Inside a robot's wrist, a small shaft takes the drive from a mitre gear to a hollow gear of 101 teeth, module 0.7, at 6.3 to 1. Count from the rear face of the rear bearing. Two ball bearings of 8 × 16 × 5 mm sit at 0 to 5 and 33 to 38 mm, with a spacer between their inner rings. The mitre gear, bore 8 mm with a key 3 mm wide and 8 long, lies behind with its bore at −9.3 to −0.5 mm, and a shim chosen at assembly, nominally 0.5 mm, fills the gap to the bearing. The hollow gear's teeth span 39.5 to 47 mm, its axis 40.95 mm away, and another bearing blocks the way at 48 mm. The bearings' sleeve can be shifted to set the mesh. Peak torque on the shaft is 2.85 N m, in grease. Make 1,000 a year.

The ratio asks for 16 teeth, whose root is only 9.45 mm across. A separate pinion on an 8 mm shaft would have a wall of 0.7 mm, so I cut the teeth on the shaft itself.

The tooth force at peak is 2.85/0.0056 = 509 N, or 542 N along the line of action. It acts 7.75 mm beyond the middle of the front bearing and bends the 8 mm journal to 542 × 7.75/50 = 84 MPa. Case-hardened 16MnCr5 bears this and the wear on the teeth.

Both bearings, the spacer, the shim and the mitre gear slide on from the rear against a 10 mm collar, 1 mm long, beside the teeth. The journal is ground to 7.99 mm for a push fit. The teeth are 8.3 mm long and overlap the hollow gear at both ends, stopping 0.7 mm short of the bearing ahead.

The key seat runs out at both ends of the key, so a square-ended key bears over its full length.

The part in CadQuery (millimetres):

```python
"""J6 pinion shaft. z = 0 is its rear end, 9.5 mm behind the rear face of the rear bearing, and z runs forward."""

import math
import cadquery as cq

BEARING_FIT = 0.01  # off a journal for a push fit; onto it, or off a seat, for a light press
SHIM = 0.5  # nominal; each shim is chosen at assembly
KEY_RISE = {3: 1.2, 4: 1.5, 5: 2, 6: 2.5}
SHAFT_BEARING = (8, 16, 5)
JOURNAL = SHAFT_BEARING[0] - BEARING_FIT
MITRE_TOE = 9.5
MITRE_BACK = 19
J6_MODULE = 0.7
J6_PINION_TEETH = 16
J6_GEAR_X = 58.5

BACKLASH = 0.06  # of the module


def tooth_gap(module, count, low, high, backlash=BACKLASH):
    """The gap on x between two involute spur teeth of 20 degrees, from z = low to high."""
    pitch, pressure = module * count / 2, math.radians(20)
    base, root, tip = pitch * math.cos(pressure), pitch - 1.25 * module, pitch + 1.1 * module

    def flank(radius):
        roll = math.acos(min(base / radius, 1))
        half = (math.pi / 2 + backlash) / count - math.tan(pressure) + pressure + math.tan(roll) - roll
        return radius * math.cos(half), radius * math.sin(half)

    start = max(base, root + 0.2 * module)
    upper = [flank(radius) for radius in (root, start, (start + tip) / 2, tip)]
    lower = [(x, -y) for x, y in upper]
    return (
        cq.Workplane("XY", origin=(0, 0, low))
        .moveTo(*lower[0])
        .lineTo(*upper[0])
        .lineTo(*upper[1])
        .threePointArc(upper[2], upper[3])
        .lineTo(tip + module, 0)
        .lineTo(*lower[3])
        .threePointArc(lower[2], lower[1])
        .close()
        .extrude(high - low)
    )


def key_seat(shaft, key, low, high):
    """DIN 6885, on -x."""
    return (
        cq.Workplane("YZ", origin=(-(shaft / 2 + KEY_RISE[key] - key), 0, 0))
        .center(0, (low + high) / 2)
        .slot2D(high - low, key, 90)
        .extrude(-key)
    )


PINION_SHAFT_STEP = J6_GEAR_X - 1.5 - MITRE_TOE
GEAR_LOW, GEAR_HIGH = PINION_SHAFT_STEP + 1, PINION_SHAFT_STEP + 9.3
GEAR_OUTSIDE = J6_MODULE * (J6_PINION_TEETH + 2)
COLLAR = 10
LEAD = 0.3  # lead-in chamfer
MITRE_KEY_SEAT = (-3, MITRE_BACK - SHIM - MITRE_TOE + 1.5)  # the cutter runs out past the key's square end

result = (
    cq.Workplane("XZ")
    .polyline([
        (0, 0),
        (JOURNAL / 2 - LEAD, 0),
        (JOURNAL / 2, LEAD),
        (JOURNAL / 2, PINION_SHAFT_STEP),
        (COLLAR / 2 - LEAD, PINION_SHAFT_STEP),
        (COLLAR / 2, PINION_SHAFT_STEP + LEAD),
        (COLLAR / 2, GEAR_LOW),
        (GEAR_OUTSIDE / 2 - LEAD, GEAR_LOW),
        (GEAR_OUTSIDE / 2, GEAR_LOW + LEAD),
        (GEAR_OUTSIDE / 2, GEAR_HIGH - LEAD),
        (GEAR_OUTSIDE / 2 - LEAD, GEAR_HIGH),
        (0, GEAR_HIGH),
    ])
    .close()
    .revolve(360, (0, 0, 0), (0, 1, 0))
    .cut(key_seat(SHAFT_BEARING[0], 3, *MITRE_KEY_SEAT))
)

gap = tooth_gap(J6_MODULE, J6_PINION_TEETH, GEAR_LOW, GEAR_HIGH)
for k in range(J6_PINION_TEETH):
    result = result.cut(gap.rotate((0, 0, 0), (0, 0, 1), 360 * (k + 0.5) / J6_PINION_TEETH))
```
